- Job: keep water out between a drone's battery hatch and its deck, to 1 m depth, through many openings by hand.
- Datum: hatch centre, X aft, Y to the side.
- Deck opening: 138 x 80 mm, 6 mm corners, widened by circles of 16 mm radius at (7, ±36).
- Hatch edge: 154 x 98 mm, widened by circles of 25 mm radius at (7, ±36) and of 7 mm radius at each screw.
- Screws: (-75, ±43), (7, ±59) and (75, ±43). Round each stands a plastic stop, 6.8 mm across at its root, which holds the hatch 1.5 mm above the deck.
- Hatch and deck are thin and bow a little between screws.
- Salt water, sand, sun.
- Number: 2,500 a year.

The stops fix the closed gap at 1.5 mm, so the seal depends on free thickness and softness. Foam of 2.4 mm is squeezed by 0.9 / 2.4 = 38% at the screws. That leaves some squeeze where hatch and deck bow apart. A solid rubber sheet would need far more force and bow them further. Closed cells are needed, or the foam would soak up water.

The outer edge follows the hatch. The inner edge stands 0.5 mm back from the opening, so the foam doesn't hang in the way of the battery. This leaves a band 7.5 mm wide at the ends and 8.5 mm along the sides.

The screw holes are 7 mm, so the foam drops over the stops without being pinched on top of them. The narrowest sealing path is 3 mm, between the middle holes and the finger notches.

It is a flat outline in soft sheet, so it is die-cut.

The model, in build123d:

```python
"""Hatch gasket."""

from build123d import *

GASKET_T = 2.4
GASKET_HOLE_D = 7
BATTERY_AT = 7
HATCH_L = 154
HATCH_W = 98
HATCH_EAR_R = 7
HATCH_OPENING = (138, 80, 6)  # passes the pack and its straps
NOTCHES, NOTCH_R = [(BATTERY_AT, side * 36) for side in (-1, 1)], 16  # room for a finger on each side of the pack
LOBE_R = NOTCH_R + 9  # the hatch over each notch; lobes and their screws lie aft of the middle, so that it fits one way only
HATCH_SCREWS = [(x, side * y) for x, y in ((-75, 43), (BATTERY_AT, 59), (75, 43)) for side in (-1, 1)]
GASKET_BACK = 0.5  # from the edge of the opening


def hatch_outline():
    with BuildSketch() as outline:
        RectangleRounded(HATCH_L, HATCH_W, HATCH_EAR_R)
        with Locations(*NOTCHES):
            Circle(LOBE_R)
        with Locations(*HATCH_SCREWS):
            Circle(HATCH_EAR_R)
        fillet([v for v in outline.vertices()], 4)
    return outline.face()


def hatch_opening(margin):
    length, width, radius = HATCH_OPENING
    with BuildSketch() as opening:
        RectangleRounded(length + 2 * margin, width + 2 * margin, radius + margin)
        with Locations(*NOTCHES):
            Circle(NOTCH_R + margin)
        fillet(opening.vertices().filter_by_position(Axis.X, BATTERY_AT - LOBE_R, BATTERY_AT + LOBE_R), radius - margin)
    return opening.face()


with BuildPart() as gasket:
    extrude(hatch_outline() - hatch_opening(GASKET_BACK), GASKET_T, dir=(0, 0, 1))
    with Locations(*HATCH_SCREWS):
        Hole(GASKET_HOLE_D / 2)

result = gasket.part
```
